- After winding, the mouth of each stator slot is still open toward the rotor. This piece closes it, so that no wire can come out or reach the tooth tips.
- It rests on two lips of 0.25 mm insulating film that line the tooth tips. Seen along the motor, each lip slopes 15° from square to the slot's centreline, and the two rise toward the middle, away from the rotor.
- Each lip is 1.65 mm wide. The gap between them is 1.76 mm.
- The lips run 22 mm along the motor, through core and end caps, and the slot is open at its end.
- The winding above is loose and gives way to a thin piece; resin fixes everything later.
- The winding is cut off at 130 °C.
- 72,000 a year, twelve to a motor.

The piece has to slide in from the end, over loose wire, and take almost no height. A strip of 0.25 mm PET laminate does that; it is die-cut and creased hot.

One crease along the middle gives it the 15° slope on each side, so both halves lie flat on their lips. A flat strip would touch only the lips' edges. The crease also stiffens it for pushing in.

It is about 4.7 mm wide and laps each lip by 1.4 mm, which leaves 0.25 mm between its edge and the lined flank. It runs the full 22 mm, as far as the lips do, so the mouth is closed through both end caps as well. Resin bonds it in place and no other fixing is needed.

The model, in build123d:

```python
"""Slot wedge."""

import math
from build123d import *

BAND_L = 8
SLOTS = 12
SHEET = 0.5
FRONT_SHEETS = 16
REAR_SHEETS = 4
BAND_SHEETS = round(BAND_L / SHEET)  # sheets are sorted so that each step of the stack holds 0.15
CORE_L = (FRONT_SHEETS + BAND_SHEETS + REAR_SHEETS) * SHEET
TOOTH_W = 4.4
TIP_AT_R = 18.7
FILM = 0.25
CAP_T = 2
LINER_L = CORE_L + 2 * CAP_T


def polar(radius, degrees):
    return radius * math.cos(math.radians(degrees)), radius * math.sin(math.radians(degrees))


def turned(points, degrees):
    c, s = polar(1, degrees)
    return [(x * c - y * s, x * s + y * c, *r) for x, y, *r in points]


def shape(points, plane=Plane.XY):
    """A sketch through corners (x, y) or (x, y, radius)."""
    with BuildSketch(plane) as sketch:
        Polygon(*[p[:2] for p in points], align=None)
        for x, y, *radius in points:
            if radius:
                fillet(sketch.vertices().sort_by_distance((x, y, 0))[0], radius[0])
    return sketch.sketch


HALF_PITCH = 180 / SLOTS


def both_sides(side):
    """That side and its mirror image, turned so that the slot lies along x."""
    side = turned(side, -HALF_PITCH)
    return side + [(x, -y, *r) for x, y, *r in reversed(side)]


def wedge_face(inset):
    """The wedge's outside or inside; it lies on both lips."""
    tip = TIP_AT_R + 2 * FILM - inset
    first, last = both_sides([(tip, TOOTH_W / 2 + 2 * FILM)])
    return [first, (tip / polar(1, HALF_PITCH)[0], 0, 2 * FILM - inset), last]


face = wedge_face

with BuildPart() as film:
    extrude(shape(face(0) + face(FILM)[::-1]), LINER_L, dir=(0, 0, 1))

result = film.part
```
